A plastic hood of about half a kilogram covers the motors on a robot's elbow. At its rear it needs something to be screwed to, one on each side, 3,000 a year.

Measure from the corner where the hood's inner wall meets the milled deck. Two M5 threads lie in the deck 20.3 mm inward, 18 mm apart along the wall. The hood's two M4 screws come through its wall from outside, 24 and 95 mm above the deck, one above the other and midway between the M5 threads. A motor's flat side stands 7 mm inward of the wall, from 10 mm above the deck upward, and must not be touched.

Nobody can reach behind the wall once the hood is on. Someone wiping the arm may lean on the hood with 100 N at the upper screw. Oil mist gets in when the hood is off.

Nobody can hold a nut in there, so the M4 threads must be in the part itself. An angle of 4 mm steel gives them nearly six turns and still leaves 2.7 mm to the motor, with 0.3 mm of play to the hood's wall.

The blank is laser-cut from DC01, bent once, tapped and zinc-plated. The leg is 102 mm high, which leaves 5 mm above the upper thread. The foot is 30 mm long with two 5.5 mm holes 20 mm from the leg's outer face, so the screw heads sit clear of the bend. Foot and heads together stay under the motor. Foot and leg are 36 mm wide, and the free corners are rounded.

Leaning on the hood bends the leg at its foot: 100 N × 91 mm on 36 × 4²/6 = 96 mm³ gives 95 MPa. With the foot's own bending, the upper screw moves by about 1 mm, well short of the motor.

The part in CadQuery (millimetres):

```python
"""Hood stay.

The origin lies on the deck at the leg's outer face, 0.3 mm inward of the hood's wall and midway between the two M5 holes; x points inward, z up.
DECK_Z and HOOD_SCREWS count from the elbow's axis; only the first two of HOOD_SCREWS belong to this part.
"""

import cadquery as cq

CLEAR = {3: 3.4, 4: 4.5, 5: 5.5, 6: 6.6, 8: 9, 10: 11, 12: 13.5}
STOUT = 4
CORNER = 3
DECK_Z = 93
STAY_X = -80
STAY_FOOT = 30
STAY_LEG = 102
STAY_WIDE = 36
STAY_SCREWS = [(20, -9), (20, 9)]
HOOD_SCREWS = [(STAY_X, 117), (STAY_X, 188), (100, 170)]


def angle(foot, leg, wide, thick):
    """An angle of sheet: the foot lies on z = 0 toward +x, the leg stands on x = 0."""
    return (
        cq.Workplane("XZ")
        .moveTo(2 * thick, 0)
        .lineTo(foot, 0)
        .lineTo(foot, thick)
        .lineTo(2 * thick, thick)
        .tangentArcPoint((thick, 2 * thick), relative=False)
        .lineTo(thick, leg)
        .lineTo(0, leg)
        .lineTo(0, 2 * thick)
        .tangentArcPoint((2 * thick, 0), relative=False)
        .close()
        .extrude(wide / 2, both=True)
        .edges("(|X and >Z) or (|Z and >X)")
        .fillet(CORNER)
    )


STAY_TAPS = [(0, z - DECK_Z) for _, z in HOOD_SCREWS[:2]]

stay = (
    angle(STAY_FOOT, STAY_LEG, STAY_WIDE, STOUT)
    .copyWorkplane(cq.Workplane("XY", origin=(0, 0, STOUT)))
    .pushPoints(STAY_SCREWS)
    .hole(CLEAR[5], STOUT)
    .copyWorkplane(cq.Workplane("YZ", origin=(STOUT, 0, 0)))
    .pushPoints(STAY_TAPS)
    .hole(4, STOUT)
)

result = stay
```
